Needed: 300,000 circuit boards a year that carry every control of a toy controller. Seen from the front, with the origin at the well's centre, the case is 106 x 70 mm outside with 1.9 mm walls. A round well of 22.5 mm outer radius passes through the board's plane, and so do battery tags that reach x ±26 and y ±7.5. Rear screw posts 6.7 mm across stand at (±41, -21.5). The front shell offers 2 mm screws at (±30, -13), (±45.8, 8) and (±16.5, 25.5), and 1.95 mm pegs at (±44.5, 13). Two stick modules with twelve 0.6 mm pins each sit at (±33, 22), four surface-mounted switches lie 5.7 mm round each of (±40, -3.3), a three-pin switch of 3 mm pitch sits at (0, 28.3) and a lamp of 2.54 mm pitch at (0, 35.5). The right stick module has three pins 2.5 mm apart in a row 8.3 mm to the right of its centre, three more 8.3 mm below it, two pins 3.6 mm apart 8.3 mm above it, and four legs on an 11.4 mm square; the left module is the same, turned 90° anticlockwise. A 0.9 mm aerial wire needs its loose end held near (12, 32). Thumb forces reach the board through the sticks.

All the controls lie in one plane round the well, so a single U-shaped board of 1.6 mm FR-4 avoids cables between left and right. It is etched in two layers and routed to shape.

Along the sides the outline stays 2.5 mm inside the case, 0.6 mm off the wall; at the arched top edge the gap is only 0.2 mm. A 23.8 mm radius clears the well by about 1.3 mm, and a gap 52.4 mm wide below y 11 clears the battery tags. The lower edge at y -17.5 stops short of the rear posts.

Six 2.2 mm holes pass the 2 mm screws. Two 2.1 mm holes fit the pegs with 0.15 mm play, which locates the controls under their openings. Pin holes are 1 mm, since a 0.6 mm square pin measures 0.85 mm across its corners. The aerial's end is tucked through a 1.2 mm hole.

The model, in build123d:

```python
"""Main board."""

from functools import cache
from math import copysign
from build123d import *

SIDES = (-1, 1)
HALF_CASE = [(23.7, -24.9, 18), (53.9, -37.7, 13.8), (52.6, 0, 200), (47.3, 38.2, 12.5), (26.2, 38.2, 12), (9.5, 29.4, 10)]  # x, y, corner radius
CASE = HALF_CASE + [(-x, y, r) for x, y, r in reversed(HALF_CASE)]
BROW_Y = 8.6
BROW_R = 31
BOARD_T, BOARD_TOP, BOARD_INSET, BOARD_FOOT = 1.6, 15.5, 2.5, -17.5
BOARD_WELL_R, BOARD_GAP_X, BOARD_GAP_Y = 23.8, 26.2, 11
SCREW_HOLE = 2.2
BOARD_SCREWS = [(s * x, y) for x, y in ((30, -13), (45.8, 8)) for s in SIDES]
UPPER_SCREWS = [(s * 16.5, 25.5) for s in SIDES]  # through shell and board
DOWELS = [(s * 44.5, 13) for s in SIDES]
DOWEL_HOLE = 2.1
AERIAL_EYE, AERIAL_EYE_D = (12, 32), 1.2  # the aerial's far end is tucked through the board
STICK_X = 33
STICK_Y = 22
STICKS = [(s * STICK_X, STICK_Y) for s in SIDES]
POT_PITCH = 2.5
POT_ROW = 8.3
CLICK_PITCH = 3.6
PIN_HOLE = 1
LEG_PITCH = 11.4
POT_PINS = [[(POT_ROW, k * POT_PITCH) for k in (-1, 0, 1)], [(k * POT_PITCH, -POT_ROW) for k in (-1, 0, 1)]]
CLICK_PINS = [(s * CLICK_PITCH / 2, POT_ROW) for s in SIDES]
FRAME_LEGS = [(s * LEG_PITCH / 2, t * LEG_PITCH / 2) for s in SIDES for t in SIDES]
MODULE_TURNS = (90, 0)
SLIDER_Y = 28.3
SWITCH_PITCH = 3
SWITCH_PINS = [(k * SWITCH_PITCH, 0) for k in (-1, 0, 1)]
LAMP_Y = 35.5
LAMP_PITCH = 2.54


def outline(corners, inset=0, plane=Plane.XY):
    """A polygon of anticlockwise corners (x, y, radius), drawn inset inside itself."""
    corners = [(*c, 0)[:3] for c in corners]
    points, radii = [], []
    for before, (x, y, r), after in zip(corners[-1:] + corners, corners, corners[1:] + corners[:1]):
        a, b = (Vector(x, y) - Vector(before[:2])).normalized(), (Vector(after[:2]) - Vector(x, y)).normalized()
        points.append(Vector(x, y) + Vector(-a.Y - b.Y, a.X + b.X) * (inset / (1 + a.dot(b))))
        radii.append(r and max(r - inset * copysign(1, a.cross(b).Z), 0.2))
    with BuildSketch(plane) as sketch:
        if any(radii):
            with BuildLine():
                FilletPolyline(*points, radius=radii, close=True)
            make_face()
        else:
            Polygon(*points, align=None)
    return sketch.sketch


def rect(x0, x1, y0, y1, r=0):
    x0, x1 = sorted((x0, x1))
    y0, y1 = sorted((y0, y1))
    return [(x0, y0, r), (x1, y0, r), (x1, y1, r), (x0, y1, r)]


def module_places():
    return [Location((x, y, BOARD_TOP), (0, 0, turn)) for (x, y), turn in zip(STICKS, MODULE_TURNS)]


def main_board_outline():
    with BuildSketch() as board:
        add(outline(CASE, BOARD_INSET))
        with Locations((0, BROW_Y)):
            Circle(BROW_R - BOARD_INSET + 0.4)
        add(outline(rect(-60, 60, -40, BOARD_FOOT)), mode=Mode.SUBTRACT)
        Circle(BOARD_WELL_R, mode=Mode.SUBTRACT)
        add(outline(rect(-BOARD_GAP_X, BOARD_GAP_X, -40, BOARD_GAP_Y, 2)), mode=Mode.SUBTRACT)
        fillet(board.vertices().group_by(Axis.Y)[0], 1)
    return board.sketch


@cache
def make_main_board():
    with BuildPart() as board:
        extrude(main_board_outline(), BOARD_T, dir=(0, 0, 1))
        with Locations(*BOARD_SCREWS, *UPPER_SCREWS):
            Hole(SCREW_HOLE / 2)
        with Locations(*DOWELS):
            Hole(DOWEL_HOLE / 2)
        with Locations(AERIAL_EYE):
            Hole(AERIAL_EYE_D / 2)
        with Locations(*[Pos(Z=-BOARD_TOP) * place for place in module_places()]):
            with Locations(*POT_PINS[0], *POT_PINS[1], *CLICK_PINS, *FRAME_LEGS):
                Hole(PIN_HOLE / 2)
        with Locations(*[(x, SLIDER_Y + y) for x, y in SWITCH_PINS], *[(s * LAMP_PITCH / 2, LAMP_Y) for s in SIDES]):
            Hole(PIN_HOLE / 2)
    return board.part


result = make_main_board()
```
